The cover of a white bathroom wall cabinet also serves as its cornice, so it should project past the front and both sides and have a softened profile. Measure from the rear edge, the middle of the width and the underside.

- Room: 450 wide, 185 deep.
- Two sides, 12 thick and 145 deep, stand under it with their middles 178 off centre. Their ends have 2.5 mm pilots at 25 and 120 for 3.5 x 35 countersunk screws, and at 72.5 a 6 mm dowel standing 8 proud.
- A rail under it, 3 to 15 from the rear, supports it.
- The 3 mm back, 356 wide, lies flush with the rear edge and reaches 6 above the underside; allow 1 mm of play.
- The door's upper edge passes 2 below the underside, and its hinge knuckles reach 150 from the rear.
- Screw heads may show above. Steam.
- 20,000 a year.

At 400 x 160 mm the panel overhangs the sides by 16 mm and the front by 15. It is painted MDF, which takes a moulded edge without edging strip. I make it 15 mm thick: an 8 mm radius below and 1.5 mm above then leave a 5.5 mm flat between them. The underside stays flat to 152 mm from the rear, past the hinge knuckles. The two front corners have a 3 mm radius in plan.

Moulding, dowel holes and the seat for the back are all cut from below; only the screw holes and the upper easing need the other face. The four screws sit in 8 mm countersinks, half a millimetre under the surface, and reach 20.5 mm into the sides.

The seat is 3 mm wide, 7 deep and 361 long. It stops well inside the ends, and its rounded corners clear the back.

The model, in CadQuery:

```python
"""Top. Overhangs the front and both ends, where its lower edge is moulded."""

import cadquery as cq

WIDTH = 400
DEPTH = 160
CASE_W, CASE_D = 368, 145
T, TOP_T = 12, 15
THIN = 3  # back
INNER_W = CASE_W - 2 * T
SIDE_Y = (CASE_W - T) / 2
EDGE_R, NOSE_R, CORNER_R = 1.5, 8, 3
PLAY = 1  # of back
REBATE_W, REBATE_R = 7, 2.5  # for back; the stopped rebate's round corners lie beyond it
BACK_W = INNER_W + 2 * (REBATE_W - PLAY)
BACK_REBATE_L = BACK_W + 2 * REBATE_R
JOINT_INSET = 25
JOINT_X = (-JOINT_INSET, JOINT_INSET - CASE_D)
DOWEL_X = -CASE_D / 2
SCREW_D, SCREW_SINK = 3.5, 0.5
SCREW_HOLE = 4
DOWEL_D = 6
DOWEL_IN = 8
HOLE_SPARE = 1  # room beyond a dowel's end

board = cq.Workplane("XY", origin=(-DEPTH, 0, 0)).box(
    DEPTH, WIDTH, TOP_T, centered=(False, True, False)
)
plan = board.edges("|Z and <X").fillet(CORNER_R)

top = (
    board.edges("<Z").edges("not >X").fillet(NOSE_R)
    .intersect(plan)
    .edges(">Z").edges("not >X").fillet(EDGE_R)
)

# Stopped rebate, dowel holes and screw holes
rebate = (
    cq.Workplane("XY")
    .box(2 * THIN, BACK_REBATE_L, REBATE_W, centered=(True, True, False))
    .edges("|Z").fillet(REBATE_R)
)
top = (
    top.cut(rebate)
    .faces("<Z").workplane(origin=(0, 0, 0))
    .pushPoints([(DOWEL_X, y) for y in (SIDE_Y, -SIDE_Y)])
    .hole(DOWEL_D, DOWEL_IN + HOLE_SPARE)
    .faces(">Z").workplane(origin=(0, 0, 0))
    .pushPoints([(x, y) for x in JOINT_X for y in (SIDE_Y, -SIDE_Y)])
    .cskHole(SCREW_HOLE, 2 * (SCREW_D + SCREW_SINK), 90)
)

result = top
```
